- Hangs across an open end of a mower's deck, lets grass through and holds back stones from a blade whose tips run at 86 m/s.
- Heights are from the line of screws that hold it. The blade's cutting edge is 57 mm below that line.
- With the deck fully lowered, the line is 87 mm above the ground.
- Nine M6 screws: at the middle, and 72, 110, 182 and 254 mm to either side.
- A steel bar behind and steel strips in front clamp it. Both are 22 mm high, centred on the line, and swing on a rod above.
- The deck's side walls are 570 mm apart.
- Sun, mud, wet grass, some petrol fumes.
- 1,600 a year.

It has to give way to grass and spring back for years outdoors, so it is 4 mm EPDM sheet, which stands sun and ozone well. Liquid petrol would swell it, so spills must be wiped off. One stroke of a steel-rule die cuts outline and holes together, and such a die is cheap.

The flap hangs 82 mm below the screws. Its edge is then 25 mm lower than the blade, across the direct path of a stone, and still 5 mm off the ground at the lowest cut. Above the screws it ends 11 mm up, level with the clamping strips.

It is 560 mm wide, 5 mm clear of each wall, so it swings without rubbing. The holes are 6.6 mm; clamping holds the rubber, so the screws needn't fit tightly. The corners have a 3 mm radius against tearing.

Whether 4 mm stops a stone at full speed must be proved in a throw test.

The model, in FreeCAD:

```python
"""Flap. The origin is the middle screw."""

import FreeCAD as App
import Part
from FreeCAD import Vector

CLEAR = {3: 3.4, 4: 4.5, 5: 5.5, 6: 6.6, 8: 9, 10: 11, 12: 13.5}  # clearance holes, ISO 273 medium
FLAP_W = 560
FLAP_T = 4
FLAP_Z = 95
FLAP_SCREW_Z = 177
STRIP_W = 22
STRIP_PITCH = 182
STRIP_SCREWS = 72
FLAP_SCREWS = [i * STRIP_PITCH + j * STRIP_SCREWS for i in (-1, 0, 1) for j in (-1, 0, 1)]

bottom, top = FLAP_Z - FLAP_SCREW_Z, STRIP_W / 2
flap = Part.makeBox(FLAP_W, top - bottom, FLAP_T, Vector(-FLAP_W / 2, bottom, 0))
flap = flap.makeFillet(3, [e for e in flap.Edges if e.BoundBox.ZLength > FLAP_T / 2])
holes = [Part.makeCylinder(CLEAR[6] / 2, FLAP_T + 2, Vector(x, 0, -1)) for x in FLAP_SCREWS]
flap = flap.cut(holes)

result = flap
Part.show(result)
```
